We need the long member of a robot's forearm, between the turning spindle at the elbow and the wrist.

1. Length between the two mating faces: 692 mm.
2. Spindle end: a recess 115 mm in diameter and 4 mm deep. Ten M6 screws, evenly spaced on a 103 mm circle with two of them 18° either side of top, come through it, with 12 mm left for the thread.
3. Wrist end: a spigot of 89.7 mm enters by 12 mm. Six M5 screws on a 103 mm circle, at 0° and ±15° about top and bottom, also have 12 mm left.
4. Two coaxial drive shafts, 20 mm outside, run through the middle.
5. A fabric sleeve outside leaves a 130 mm diameter free.
6. Bending up to 950 N m at the arm's peak torque, and for a moment up to 2900 N m if the elbow runs onto its end stop at full speed. Every kilogram here loads the joint behind it.
7. 400 a year.

Stiffness for little weight points to a large thin tube, while the screws ask for thick ends. I turn both from drawn 6061-T6 tube with a 90 mm bore, which also suits the wrist's spigot. The spigot has only 0.3 mm of play, and a drawn bore can be that much under size or out of round, so the last 15 mm at the wrist end are bored out to 90 mm wherever they are tighter.

The ends are 115 mm outside for 26 mm. Their 12.5 mm wall takes the M6 threads with about 3 mm of metal on either side, and the tapped holes stop before the taper begins. Over the next 30 mm the outside falls to 104 mm, leaving a 7 mm wall along the middle. Turning that waist saves about 3 kg against a straight tube.

The waist is the weakest plain section. Its modulus is 48.5 cm³, so 950 N m gives about 20 MPa, and the 2900 N m of a run onto the stop about 60 MPa, a quarter of the alloy's yield strength. Stress is no concern; the diameter is there for stiffness. The tapers avoid a sharp step where the wall changes. Both ends have a small lead-in, so the tube enters the spindle's recess easily.

The part in build123d (millimetres):

```python
"""Upper arm tube. It lies along x, from the spindle's face at x = 0 to the wrist's face at x = 692, with its top toward +z."""

import functools
import math
from collections import namedtuple
from build123d import *

CUT = Mode.SUBTRACT
CENTRE = (0, 0)
UPPER_ARM = 1150  # along the tube, from the elbow joint's axis to the wrist centre
PITCH = {3: 0.5, 4: 0.7, 5: 0.8, 6: 1, 8: 1.25, 10: 1.5, 12: 1.75, 16: 2, 20: 1.5, 36: 1.5}
CLEARANCE = {3: 3.4, 4: 4.5, 5: 5.5, 6: 6.6, 8: 9, 10: 11, 16: 18}
COUNTERBORE = {4: 8, 5: 10, 6: 12, 8: 15, 10: 18, 16: 34}
CAP_HEAD = {3: (5.5, 2.5), 4: (7, 3), 5: (8.5, 4), 6: (10, 5), 8: (13, 6), 10: (16, 8)}  # ISO 4762: head, key
LEAD_IN = 0.5
SLIP = 0.04
LIMITER = (4.3, 5.5)  # bore and outside of a sleeve round an M4 screw; this part has none


def point(axis, at, level):
    return Vector({"x": (level, at[0], at[1]), "y": (at[0], level, at[1]), "z": (at[0], at[1], level)}[axis])


def spot(axis, at, level, way=1):
    """A place whose own z runs along the axis, or against it."""
    return Location(Plane(point(axis, at, level), x_dir=point(axis, (1, 0), 0), z_dir=point(axis, CENTRE, way)))


def polar(radius, angle, about=CENTRE):
    return about[0] + radius * math.cos(math.radians(angle)), about[1] + radius * math.sin(math.radians(angle))


def circle_of(count, diameter, first=0, about=CENTRE):
    return [polar(diameter / 2, first + 360 * k / count, about) for k in range(count)]


def inset(circles, by):
    return [(u, v, r - by) for u, v, r in circles]


def outline(axis, circles, level):
    """The face inside a band laid anticlockwise round circles (u, v, radius); a negative radius is a hollow corner."""
    if len(circles) == 1:
        return Face(Wire.make_circle(circles[0][2], Plane(spot(axis, circles[0], level))))
    pairs = list(zip(circles, circles[1:] + circles[:1]))
    normals = [math.degrees(math.atan2(b[1] - a[1], b[0] - a[0]) - math.acos((a[2] - b[2]) / math.dist(a[:2], b[:2]))) for a, b in pairs]
    edges = []
    for k, (a, b) in enumerate(pairs):
        turn = (normals[k] - normals[k - 1]) % 360 - 360 * (a[2] < 0)
        arc = [point(axis, polar(a[2], normals[k - 1] + turn * f, a), level) for f in (0, 0.5, 1)]
        if a[2]:
            edges.append(Edge.make_three_point_arc(*arc))
        edges.append(Edge.make_line(arc[2], point(axis, polar(b[2], normals[k], b), level)))
    return Face(Wire(edges))


def prism(axis, circles, start, end, draft=0, edge=0, back=0):
    """An outline drawn from start to end, narrowing by the draft, its far edge rounded; back lengthens it at the start."""
    way, slope = math.copysign(1, end - start), math.tan(math.radians(draft))
    with BuildPart() as part:
        foot = outline(axis, inset(circles, -back * slope), start - way * back)
        if draft:
            loft([foot, outline(axis, inset(circles, abs(end - start) * slope), end)], ruled=True)
        else:
            extrude(foot, abs(end - start) + back, dir=point(axis, CENTRE, way))
        if edge:
            fillet(part.edges().group_by(Axis((0, 0, 0), point(axis, CENTRE, way)))[-1], edge)
    return part.part


def rod(axis, diameter, start, end, at=CENTRE):
    return Solid.make_cylinder(diameter / 2, abs(end - start), Plane(spot(axis, at, min(start, end))))


def chamfered(profile):
    """The corners (radius, level) of a profile given as (diameter, level) or (diameter, level, chamfer)."""
    corners, out = [(p[0] / 2, p[1]) for p in profile], []
    for k, (p, here) in enumerate(zip(profile, corners)):
        sides = (corners[k - 1], corners[(k + 1) % len(corners)]) if len(p) > 2 else ()
        out += [tuple(a + (b - a) * p[2] / math.dist(here, side) for a, b in zip(here, side)) for side in sides] or [here]
    return out


def turned(axis, profile, at=CENTRE):
    with BuildPart() as part:
        section = Face(Wire.make_polygon([point(axis, (at[0] + r, at[1]), level) for r, level in chamfered(profile)]))
        revolve(section, Axis(point(axis, at, 0), point(axis, CENTRE, 1)))
    return part.part


def ring(bore, outside, start, end):
    return [(bore, start), (outside, start), (outside, end), (bore, end)]


def tapped(axis, size, mouth, end, at=CENTRE):
    """A thread from mouth to end, with three pitches of tap drill and the drill's point beyond it."""
    way, core = math.copysign(1, end - mouth), size - PITCH[size]
    floor = end + way * 3 * PITCH[size]
    tip = floor + way * core / 2 * math.tan(math.radians(20)) * (core <= 25)
    return turned(axis, [(0, mouth), (size, mouth), (size, end), (core, end), (core, floor), (0, tip)], at)


class Screws(namedtuple("Screws", "axis points face head size length")):
    """A pattern of screws: the thread begins at the level face, the heads bear at the level head."""

    @property
    def way(self):
        return math.copysign(1, self.head - self.face)

    @property
    def end(self):
        return self.head - self.way * (self.length + 2 * PITCH[self.size])

    def about(self, centre):
        return self._replace(points=[(u + centre[0], v + centre[1]) for u, v in self.points])

    def threads(self, through=0):
        if through:
            return [rod(self.axis, self.size, self.face, self.face - self.way * through, p) for p in self.points]
        return [tapped(self.axis, self.size, self.face, self.end, p) for p in self.points]

    def holes(self, sunk=0):
        """Clearance holes, and counterbores that reach sunk above the heads' seats."""
        d, wide, top = CLEARANCE[self.size], COUNTERBORE.get(self.size), self.head + self.way * sunk
        profile = [(0, self.face), (d, self.face), (d, self.head), *([(wide, self.head), (wide, top)] if sunk else []), (0, top)]
        return [turned(self.axis, profile, p) for p in self.points]

    def limiter_holes(self, foot):
        return [rod(self.axis, LIMITER[1] + 0.3, foot, self.head, p) for p in self.points]

    def limiters(self, link, foot):
        return [link * spot(self.axis, p, foot, self.way) * make_washer(*LIMITER, abs(self.head - foot)) for p in self.points]

    def listed(self):
        return [thread(self.size, point(self.axis, p, self.face), point(self.axis, p, self.end)) for p in self.points]

    def fitted(self, link, screw=None):
        return [link * spot(self.axis, p, self.head, self.way) * (screw or make_cap_screw(self.size, self.length)) for p in self.points]


def thread(size, start, end, male=False, pitch=0):
    return {"male": male, "d": size, "pitch": pitch or PITCH[size], "from": list(start), "to": list(end)}


def hexagon(flats, start, end):
    return prism("z", [(*p, 0) for p in circle_of(6, flats / math.cos(math.pi / 6))], start, end)


@functools.cache
def make_cap_screw(size, length):
    head, key = CAP_HEAD[size]
    with BuildPart() as part:
        add(turned("z", [(0, -length), (size, -length, min(0.12 * size, 0.6)), (size, 0), (head, 0), (head, size, size / 10), (0, size)]))
        add(hexagon(key, 0.45 * size, size), mode=CUT)
    return part.part


@functools.cache
def make_washer(bore, outside, thick):
    with BuildPart() as part:
        add(turned("z", ring(bore, outside, 0, thick)))
    return part.part


SPINDLE_FLANGE = (287, 302)  # from the elbow joint's axis
TUBE_END = 115
TUBE_WAIST = 104
TUBE_INSIDE = 90
FORK_BACK, WRIST_PLATE_BACK = -148, -156  # from the wrist centre
TUBE_LENGTH = UPPER_ARM + WRIST_PLATE_BACK - SPINDLE_FLANGE[1]
SPINDLE_SCREWS = Screws("x", circle_of(10, 103), SPINDLE_FLANGE[1], SPINDLE_FLANGE[1] - 8, 6, 20)
FORK_SCREWS = Screws("x", [polar(51.5, a + k) for a in (90, 270) for k in (-15, 0, 15)], WRIST_PLATE_BACK, FORK_BACK + 10, 5, 30)
ARM_TUBE = [(TUBE_INSIDE, 0), (TUBE_END - SLIP, 0, LEAD_IN), (TUBE_END - SLIP, 26), (TUBE_WAIST, 56), (TUBE_WAIST, TUBE_LENGTH - 56), (TUBE_END - SLIP, TUBE_LENGTH - 26),
            (TUBE_END - SLIP, TUBE_LENGTH, LEAD_IN), (TUBE_INSIDE, TUBE_LENGTH)]


def through(places):
    return Edge.make_spline(places, parameters=list(range(len(places))))


with BuildPart() as part:
    add(turned("x", ARM_TUBE))
    add([Pos(-SPINDLE_FLANGE[1], 0, 0) * hole for hole in SPINDLE_SCREWS.threads()], mode=CUT)
    add([Pos(TUBE_LENGTH - WRIST_PLATE_BACK, 0, 0) * hole for hole in FORK_SCREWS.threads()], mode=CUT)

result = part.part
```
